- Four of these carry the tower of a delivery robot above its base and leave a gap for a range scanner. That makes 6,000 a year.
- Below: a 3 mm steel frame plate with 6.6 mm holes, taken as height 0.
- Above: a 5 mm aluminium deck whose underside is at height 52 mm, with countersunk holes for M6.
- Places, from the robot's centre: 120 mm to each side, 95 mm ahead and 175 mm behind.
- A cover's edge passes 16 mm ahead of the front pair's centres.
- Load on each: 300 N pressing and 100 N pulling, when someone pushes the robot's top until it tips.
- The tower must come off again for repair, with access from above the deck and below the frame.
- Dry, indoor, dusty.

This is a short column with a joint at each end, and the load hardly matters: 300 N over about 141 mm² of tapped section is 2 MPa. Assembly decides the shape.

- Hexagon bar, 14 mm across flats: a spanner holds it while the screw at either end is tightened or undone. Round bar would turn with the screw.
- Free-cutting steel, because facing and tapping are all the work there is. Zinc plating keeps rust off.
- Length 52 mm between faced ends. All four must match, since they set the deck level and the scanner's gap.
- M6 threads, 15 mm deep, at both ends. At the flats 4 mm of steel remains round the thread.
- The corners are chamfered, which leaves a 13 mm round seat at each end.
- Across its corners it measures 16.2 mm, so the front pair stay 8 mm clear of the cover's edge.

The model, in CadQuery:

```python
"""Deck spacer."""

import math
import cadquery as cq

WALL = 3
SILL_TOP = 272
FRAME_Z = 212
PILLAR_FLATS = 14
DECK = 5
DECK_Z = SILL_TOP - WALL
PITCH = {3: 0.5, 4: 0.7, 5: 0.8, 6: 1}


def tapped(body, face, d, deep):
    """Blind threads, drilled three pitches further."""
    return body.faces(face).workplane().cboreHole(d - PITCH[d], d, deep, depth=deep + 3 * PITCH[d])


THREAD_DEEP = 15
SPACER_LONG = DECK_Z - DECK - FRAME_Z
LEAD_IN = 0.5


def tapped_ends(post):
    post = tapped(post, "<Z", 6, THREAD_DEEP)
    return tapped(post, ">Z", 6, THREAD_DEEP)


def hexagon_post(long):
    """A spanner holds it while its screws are tightened."""
    r, corner = PILLAR_FLATS / 2 - LEAD_IN, 3
    turned = (
        cq.Workplane("XZ")
        .polyline([(0, 0), (r, 0), (r + corner, corner), (r + corner, long - corner), (r, long), (0, long)])
        .close()
        .revolve(360, (0, 0), (0, 1))
    )
    post = (
        cq.Workplane("XY")
        .polygon(6, PILLAR_FLATS / math.cos(math.radians(30)))
        .extrude(long)
        .intersect(turned)
    )
    return tapped_ends(post)


def make_deck_spacer():
    return hexagon_post(SPACER_LONG)


result = make_deck_spacer()
```
